This is the cover that a clinic takes off to change a finger of a prosthetic hand, so it must come off straight backwards and go on again many times. Datum: the arm's axis, y toward the back, z from the wrist stub's end.

It meets the front cover at y 2 and a 51 mm flange at z 19. The frame's back is at y -5.5, with M2.5 threads at x/z -23.3/76, -1.9/82 and 19.5/82. Two M2.5 standoffs end at y 18.1, at x ±15, z 45.7. Between z 58 and 102 stand four motors, 10 mm wide, at about x -34.5, -13, 9.5 and 29.5, with backs at up to y 13.9.

Four finger necks, 12.3 mm wide with 3.5 mm bevels, pass its top edge, with backs at y 13 (little 14). Knuckles at x/z -35.3/109.1, -13.1/114.7, 9.4/119.9 and 32.7/114.3; the outer two fan out 3° and 5°, and the little one is also turned 4°. Handling loads only; 100 a year.

Nothing heavy rests on this cover, so a 1.6 mm PETG skin is enough. It is printed upright on its wrist end.

Three fixings have to reach the frame past the motors. Hollow posts of 5.6 mm stand in the gaps between them and run 15.5 mm from the frame to the screw's seat at y 10. The screws clamp the post and do not bend the skin. The other two seats rest on the standoffs. All five heads sink into 5 mm wells, and the 2.9 mm holes take up the print's scatter.

The notches for the necks have 0.15 mm of play. The little finger's neck is turned 4°, so its notch is widened on one side; a close-fitting notch would catch when the plate is pushed on straight. Toward the knuckles the back slopes away.

The model, in CadQuery:

```python
"""Backplate."""

import math
import cadquery as cq

WRIST_TOP = 19
PALM_LEFT, PALM_RIGHT, PALM_FULL_Z = -44.5, 43.5, 85  # the sides flare from the wrist to their full width
PALM_ROOT_R = 25.3
PALM_LEAN = 7.8  # the palm's face leans back from the wrist, in degrees
PALM_BACK = 16.5  # at the knuckles
PALM_FRONT_R, PALM_BACK_R = 9, 7  # long edges at the knuckles
PALM_ROWS_Z = range(WRIST_TOP, 116, 8)
WALL, SEAM_Y = 1.6, 2
TOP_STEPS_X = (-23.3, -0.8, 20)  # where the top edge steps from finger to finger
TOP_STEP_RUN, TOP_R, TOP_BACK_Y = 2.2, 3, 11
BACK_POSTS = ((-23.3, 76), (-1.9, 82), (19.5, 82))  # between the finger motors
POST_D, POST_HEAD_D, POST_SEAT_Y = 5.6, 7.6, 10
BACK_SCREW_HOLE = 2.9  # ISO 273 medium for M2.5
FRAME_BACK = -5.5
FINGERS = {  # knuckle, fan, turn toward the thumb
    "little": ((-35.3, -5, 109.1), -3, 4),
    "ring": ((-13.1, -6, 114.7), 0, 0),
    "middle": ((9.4, -6, 119.9), 0, 0),
    "index": ((32.7, -6, 114.3), 5, 0),
}
KNUCKLE_RISE = 6.8  # knuckle axis above the palm's top
FORK_W = 12.3
CASE_BACK = 19
CASE_BEVEL = 3.5
FOOT_Y = (0.5, 4.5)
FOOT_Z = (-27, -12.6)
BOARD_Y = 10.5
BOARD_T = 1.6
BOARD_SCREW_X = 15
BOARD_SCREW_Z = 45.7
STANDOFF_L = 6


def outline(corners):
    """A face through corners (a, b), or (a, b, radius) where they are rounded."""
    face = cq.Face.makeFromWires(cq.Wire.makePolygon([cq.Vector(*c[:2]) for c in corners], close=True))
    for a, b, radius in (c for c in corners if len(c) == 3):
        corner = min(face.Vertices(), key=lambda v: (v.Center() - cq.Vector(a, b)).Length)
        face = face.fillet2D(radius, [corner])
    return face


def rod(start, d, length):
    """A cylinder from start toward the back, or toward the front if length is negative."""
    return cq.Workplane("ZX", origin=start).circle(d / 2).extrude(length)


def top_z(finger, x, drop=KNUCKLE_RISE):
    """The height at x of a line square to the finger, drop under its knuckle."""
    (x0, _, z0), fan = FINGERS[finger][:2]
    return z0 - drop - (x - x0) * math.tan(math.radians(fan))


def knuckle_plan(front, play=0.0):
    """The knuckle case seen from above, without its foot."""
    side, back, bevel = FORK_W / 2 + play, CASE_BACK + play, CASE_BEVEL
    return [(-side, front), (side, front), (side, back - bevel), (side - bevel, back), (bevel - side, back), (-side, back - bevel)]


def palm_front(z):
    return -PALM_ROOT_R + (z - WRIST_TOP) * math.tan(math.radians(PALM_LEAN))


def palm_row(z):
    """Left, right, front and back of the palm at z, and the radii of its front and back edges."""
    flare, rise = min((z - WRIST_TOP) / (PALM_FULL_Z - WRIST_TOP), 1), (z - WRIST_TOP) / (PALM_ROWS_Z[-1] - WRIST_TOP)
    late = 1.12 * flare ** 2 / (flare + 0.12)  # the thumb's side leaves the wrist upright
    round_r = PALM_ROOT_R - 0.5
    return (PALM_LEFT - (PALM_LEFT + PALM_ROOT_R) * (1 - flare) ** 3, PALM_RIGHT - (PALM_RIGHT - PALM_ROOT_R) * (1 - late) ** 4,
            palm_front(z), PALM_ROOT_R - (PALM_ROOT_R - PALM_BACK) * rise ** 2 * (3 - 2 * rise),
            PALM_FRONT_R + (round_r - PALM_FRONT_R) * (1 - rise) ** 2, PALM_BACK_R + (round_r - PALM_BACK_R) * (1 - rise) ** 2)


def palm_loft(inset=0.0):
    """The skin from the round wrist to the flat knuckles, or a smaller one."""
    rows = []
    for z in PALM_ROWS_Z:
        left, right, front, back, front_r, back_r = palm_row(z)
        left, right, front, back = left + inset, right - inset, front + inset, back - inset
        row = outline([(left, front, front_r - inset), (right, front, front_r - inset), (right, back, back_r - inset),
                       (left, back, back_r - inset)])
        rows.append(row.moved(cq.Location(cq.Vector(0, 0, z))).outerWire())
    return cq.Workplane(obj=cq.Solid.makeLoft(rows))


def top_corners(drop, run, inward):
    """The stepped line under the four knuckles, from left to right; its steps stand inward, nearer to the higher finger."""
    fingers, corners = list(FINGERS), []
    for x, lower, upper in zip(TOP_STEPS_X, fingers, fingers[1:]):
        shift = math.copysign(inward, top_z(upper, x) - top_z(lower, x))
        corners += [(x + shift - run / 2, top_z(lower, x - run / 2, drop)), (x + shift + run / 2, top_z(upper, x + run / 2, drop))]
    return corners


def upright(corners, y, way):
    """An outline that stands at y, extruded along way."""
    place = cq.Workplane("XZ", origin=(0, y, 0)).plane.location
    return cq.Workplane(obj=cq.Solid.extrudeLinear(outline(corners).moved(place), cq.Vector(*way)))


def palm_body(inset=0.0):
    drop, left, right = KNUCKLE_RISE + inset, PALM_LEFT - 0.4 + inset, PALM_RIGHT + 0.4 - inset
    top = [(left, 0), (right, 0), (right, top_z("index", right, drop), TOP_R - inset),
           *((x, z, TOP_R) for x, z in reversed(top_corners(drop, TOP_STEP_RUN, inset))),
           (left, top_z("little", left, drop), TOP_R - inset)]
    steps = upright(top, 40, (0, -80, 0))

    # the back falls away from the knuckles
    slope = [(-60, -60), (60, -60), (60, top_z("index", 60, drop)),
             *((x, z, TOP_R + 0.2) for x, z in reversed(top_corners(drop, TOP_STEP_RUN + 0.6, inset))),
             (-60, top_z("little", -60, drop))]
    reach = 40
    fall = upright(slope, TOP_BACK_Y - 0.4 * inset - reach, (0, 2 * reach, -2 * reach)).translate((0, 0, reach))

    return palm_loft(inset).intersect(steps).intersect(fall)


def neck_notch(finger):
    """The cradle in the top wall. The backplate goes on straight, over a module that is turned."""
    at, fan, turn = FINGERS[finger]
    front = FOOT_Y[1]
    (x, y), *corners = knuckle_plan(front, 0.15)
    flare = (CASE_BACK - front) * math.tan(math.radians(turn))
    knuckle = (cq.Location(cq.Vector(*at)) * cq.Location(cq.Vector(0, 0, 0), cq.Vector(0, 0, 1), turn)
               * cq.Location(cq.Vector(0, 0, 0), cq.Vector(0, 1, 0), fan))
    notch = cq.Workplane("XY", origin=(0, 0, FOOT_Z[1] - 2)).polyline([(x - flare, y), *corners]).close().extrude(12)
    return cq.Workplane(obj=notch.val().moved(knuckle))


STANDOFF_TOP = BOARD_Y + BOARD_T + STANDOFF_L


def back_screw_boss(body, x, z, seat):
    return (
        body.union(rod((x, seat - WALL, z), POST_HEAD_D, palm_row(z)[3] - 1 - seat + WALL))
        .cut(rod((x, seat, z), 5, 20))
        .cut(rod((x, seat, z), BACK_SCREW_HOLE, FRAME_BACK - seat))
    )


behind_seam = cq.Workplane("XY").box(200, 100, 300, centered=(True, False, True)).translate((0, SEAM_Y, 0))
plate = palm_body().cut(palm_body(WALL)).intersect(behind_seam)
for finger in FINGERS:
    plate = plate.cut(neck_notch(finger))
for px, pz in BACK_POSTS:
    plate = plate.union(rod((px, FRAME_BACK, pz), POST_D, POST_SEAT_Y - FRAME_BACK))
    plate = back_screw_boss(plate, px, pz, POST_SEAT_Y)
for side in (-1, 1):
    plate = back_screw_boss(plate, side * BOARD_SCREW_X, BOARD_SCREW_Z, STANDOFF_TOP + WALL)

result = plate
```
